Design the link between a gripper's piston and its two jaws. Datum: the middle of its head's underside in the lowest position, Z up, jaws along ±X.

It rises 17.8 and must move each jaw 12 outward, and back. The jaws have T-slots, 19 wide with a 9 neck, whose flanks stand 34° off vertical. Square to them from the datum, the jaw's sloping inner end is at 12, the slot's pulling face at 17.5 and its pushing face at 23.5. The head goes in from above through an opening 57 x 20; at the top of the stroke a cover is 18.5 above the underside. The housing also has upright slots, 10.1 wide and 45.8 across in Y, beside the 33 mm jaw tunnel.

Below, a 12 mm bush lies between Z -0.6 and -6.6, and a 12 x 1.8 O-ring at Z -8.7 seals the rod. The piston is fixed at Z -30.4 with an M6 screw.

The piston pushes with 1,600 N at most. If one jaw stops first, it takes the whole thrust, and up to 1,600 / tan 34° = 2,370 N acts sideways. 800 a year.

Push, pull and side load all slide on this part, so head and rod are one piece of 16MnCr5. The head is milled from flat bar and the rod turned on it; then it is case-hardened, and flanks, wings and rod are ground. One piece avoids a joint just where the side load bends it.

Each side ends in a hook 18 wide and 6 thick on an 8 web. The outer flank pushes the jaw and the inner one pulls it back. The foot of the pulling flank flares by 20°, so the hook finds its slot during assembly.

The head is 18 high, which leaves 0.5 under the cover at full lift.

Two wings, 10 thick and 38.4 across, pass between the jaws into the upright slots. With the bush they take the side load. Their lower edges are chamfered to enter.

The rod is 11.97 in diameter, with a grinding relief under the head and a lead-in for the seal.

CAD program (build123d, mm):

```python
"""Wedge. The origin is the middle of the head's underside"""

from math import cos, radians, sin, tan
from build123d import *

M6 = (6, 1, 5)
DRILL_POINT = 140
RUN_OUT = 3  # pitches of drilled hole past a blind thread
LEAD_IN = 0.5
EDGE_BREAK = 0.3
SEAL_RAMP = 30  # angle of a lead-in that a seal passes
WEDGE_ANGLE = 34  # flanks to the piston's axis
WEDGE_RATIO = tan(radians(WEDGE_ANGLE))
ROD_D, ROD_L, ROD_PLAY, ROD_THREAD, ROD_LEAD_IN = 12, 30.4, 0.03, 13, 0.4
RELIEF_D, RELIEF_W = 11.5, 1.2
WEDGE_L, WEDGE_H, HOOK_W, WEB_W, ROOT_R = 50, 18, 18, 8, 0.5
CORE_FLANK, PULL_FLANK, PUSH_FLANK = 11.5, 17.5, 23.5
FLARE_AT, FLARE_ANGLE = 10.2, 20  # lead-in at the foot of the pulling flank
WING_W, WING_H, WING_SPAN, WING_EDGE = 10, 12.4, 38.4, 1  # wings and bush bear the side load when one jaw meets the work first


def ramp(radial):
    """Length of a seal's lead-in."""
    return radial / tan(radians(SEAL_RAMP))


def flank_point(out, down):
    """(x, z) on the wedge's right hook: so far out square to the flanks, and so far down along them."""
    a = radians(WEDGE_ANGLE)
    return out * cos(a) + down * sin(a), out * sin(a) - down * cos(a)


DOWN = (0, 0, -1)


def facing(normal, *points):
    """Places on a face whose outward normal is given."""
    return [Plane(point, z_dir=normal).location for point in points]


def wing_outline(stock=0):
    """The wings from the front, with a lead-in at their lower edges."""
    with BuildSketch() as outline:
        Rectangle(WING_W + 2 * stock, WING_H, align=(Align.CENTER, Align.MIN))
        chamfer(outline.vertices().group_by(Axis.Y)[0], WING_EDGE + stock)
        fillet(outline.vertices().group_by(Axis.Y)[-1], WING_EDGE + stock)
    return outline.sketch


def turned(*profile):
    """A solid of revolution about Z from (r, z) corners."""
    with BuildPart() as solid:
        with BuildSketch(Plane.XZ):
            with BuildLine():
                Polyline(*profile, close=True)
            make_face()
        revolve(axis=Axis.Z)
    return solid.part


def point_length(d):
    return d / 2 / tan(radians(DRILL_POINT / 2))


def tap_drill_depth(thread, length):
    return length + RUN_OUT * thread[1]


def tapped(thread, length, depth=None, mouth=EDGE_BREAK):
    """The room of a tapped hole: the thread at its major diameter, then the tap drill's run-out."""
    d, _, core = thread
    depth = depth or tap_drill_depth(thread, length)
    top = [(d / 2 + mouth, 0), (d / 2, -mouth)] if mouth else [(d / 2, 0)]
    return turned((0, 0), *top, (d / 2, -length), (core / 2, -length), (core / 2, -depth), (0, -depth - point_length(core)))


def wedge_corners(stock=0):
    """The right half of the head, from its underside over the hook's upright tip to its top."""
    reach = (PUSH_FLANK + stock) / cos(radians(WEDGE_ANGLE))
    return [(WEDGE_L / 2, 0), (WEDGE_L / 2, (reach - WEDGE_L / 2) / WEDGE_RATIO), (reach - WEDGE_H * WEDGE_RATIO, WEDGE_H)]


def hook_groove():
    """The room of the groove in the front of the right hook. It runs out above and below the head."""
    foot, top = FLARE_AT + WEB_W / 2, -WEDGE_H
    corners = [(CORE_FLANK, top), (CORE_FLANK, foot), (PULL_FLANK + (foot - FLARE_AT) * tan(radians(FLARE_ANGLE)), foot), (PULL_FLANK, FLARE_AT), (PULL_FLANK, top)]
    with BuildPart() as groove:
        with BuildSketch(Plane.XZ.offset(WEB_W / 2)):
            Polygon(*[flank_point(*corner) for corner in corners], align=None)
        extrude(amount=HOOK_W / 2)
        fillet(groove.edges().group_by(Axis.Y)[-1], ROOT_R)
    return groove.part


def front_wing():
    """One wing with its rounded root, on a pad that sinks into the head's core."""
    root = Plane.XZ.offset(HOOK_W / 2)
    with BuildPart() as wing:
        with BuildSketch(root):
            offset(wing_outline(), 1.2 * ROOT_R, kind=Kind.INTERSECTION)
        extrude(amount=-ROOT_R)
        extrude(root * wing_outline(), (WING_SPAN - HOOK_W) / 2)
        fillet(wing.faces().filter_by(Plane.XZ).sort_by(Axis.Y)[1].inner_wires().edges(), ROOT_R)
        chamfer(wing.edges().group_by(Axis.Y)[0], LEAD_IN)
        split(bisect_by=Plane.XY)
    return wing.part


rod_r = (ROD_D - ROD_PLAY) / 2
with BuildPart() as wedge:
    with BuildSketch(Plane.XZ):
        Polygon((0, 0), *wedge_corners(), (0, WEDGE_H), align=None)
    extrude(amount=HOOK_W / 2, both=True)

    # A groove in each side leaves the hook standing on its web; it flares at the tip, whose sides are chamfered
    groove = add(hook_groove(), mode=Mode.SUBTRACT)
    mirror(groove, about=Plane.XZ, mode=Mode.SUBTRACT)
    chamfer(wedge.edges().filter_by(Axis.X).group_by(Axis.Z)[0].group_by(Axis.X)[-1], LEAD_IN)
    mirror(about=Plane.YZ)

    # Wings, which pass between the jaws into the housing's slots
    wing = add(front_wing())
    mirror(wing, about=Plane.XZ)

    # Rod, with a grinding relief, a lead-in for bush and seal, and the piston screw's thread
    add(turned((0, 0), (RELIEF_D / 2, 0), (RELIEF_D / 2, -RELIEF_W / 2), (rod_r, -RELIEF_W),
               (rod_r, ramp(ROD_LEAD_IN) - ROD_L), (rod_r - ROD_LEAD_IN, -ROD_L), (0, -ROD_L)))
    with Locations(*facing(DOWN, (0, 0, -ROD_L))):
        add(tapped(M6, ROD_THREAD, mouth=0), mode=Mode.SUBTRACT)

result = wedge.part
```
